Inside a 13 A plug, the live pin must be joined to the rivet of the first fuse clip.

- Datum: the centre of the pin's rear shoulder. The rivet's shoulder is 11 mm away toward earth, 2.1 mm inboard, and 4.9 mm further from the plug's face.
- Each shoulder has a hollow tail, 2.2 mm across, rolled over to a head of 3.5 mm. It needs a 2.3 mm hole and a strip 0.6 mm thick.
- The wall of the fuse chamber begins 4.6 mm from the datum toward earth. It ends 0.2 mm short of the rivet's shoulder, and the link has to pass round its edge.
- 13 A continuous. Soft plastic is moulded round the link afterwards, so it can't shed heat to air.
- 200,000 a year.

Buried in plastic, this strip should make hardly any heat, so it is copper, tinned for the joints. Cut 7 mm wide from 0.6 mm strip, it has 2.8 mm² beside the holes, or 4.6 A a mm². From hole to hole it loses about 0.01 W.

The two shoulders are at different depths, so the link has a step of 4.9 mm. The riser's faces lie 2.8 and 3.4 mm from the pin's centre. That leaves 1.2 mm to the chamber's wall, and the flat runs 0.55 mm past the rolled head before the bend starts. Both bends have an inside radius of 0.5 mm, which soft copper takes.

I keep the strip straight-sided and put the holes 1.05 mm off its middle, one to each side, to make up the 2.1 mm offset; 1.3 mm of metal is left at the nearer edge. Corners are rounded to 1.5 mm. A progressive die cuts and bends it in one pass.

The part in CadQuery (millimetres):

```python
"""Live link. x = 0 is the strip's middle, so the centre of the pin's shoulder is at (1.05, 0, 0).
y points toward earth, and z away from the plug's face."""

import cadquery as cq

STRIP_T = 0.6
PIN_PITCH = 22.2
TOWER_H = 9.5
CHAMBER_H = 14.4
FUSE_Y = 11
CLIP_X = 9
RIVET_HOLE = 2.3
STRIP_R = 0.5
LINK_W = 7
LINK_STEP_Y = 2.3
EYE_R = 1.5
LINK_H = CHAMBER_H - TOWER_H + STRIP_T
LINK_X = (PIN_PITCH / 2 + CLIP_X) / 2
LINK_HOLES = [(PIN_PITCH / 2 - LINK_X, 0), (CLIP_X - LINK_X, FUSE_Y)]

outer_r = STRIP_R + STRIP_T
end_y = FUSE_Y + LINK_W / 2

# The section of the bent strip
link = (
    cq.Workplane("YZ")
    .moveTo(-LINK_W / 2, 0)
    .lineTo(LINK_STEP_Y, 0)
    .tangentArcPoint((outer_r, outer_r))
    .lineTo(LINK_STEP_Y + outer_r, LINK_H - outer_r)
    .tangentArcPoint((STRIP_R, STRIP_R))
    .lineTo(end_y, LINK_H - STRIP_T)
    .lineTo(end_y, LINK_H)
    .lineTo(LINK_STEP_Y + outer_r + STRIP_R, LINK_H)
    .tangentArcPoint((-outer_r, -outer_r))
    .lineTo(LINK_STEP_Y + STRIP_R, outer_r)
    .tangentArcPoint((-STRIP_R, -STRIP_R))
    .lineTo(-LINK_W / 2, STRIP_T)
    .close()
    .extrude(LINK_W / 2, both=True)
)

link = link.faces("<Y or >Y").edges("|Z").fillet(EYE_R)

link = (
    link.copyWorkplane(cq.Workplane("XY", origin=(0, 0, LINK_H)))
    .pushPoints(LINK_HOLES)
    .hole(RIVET_HOLE)
)

result = link
```
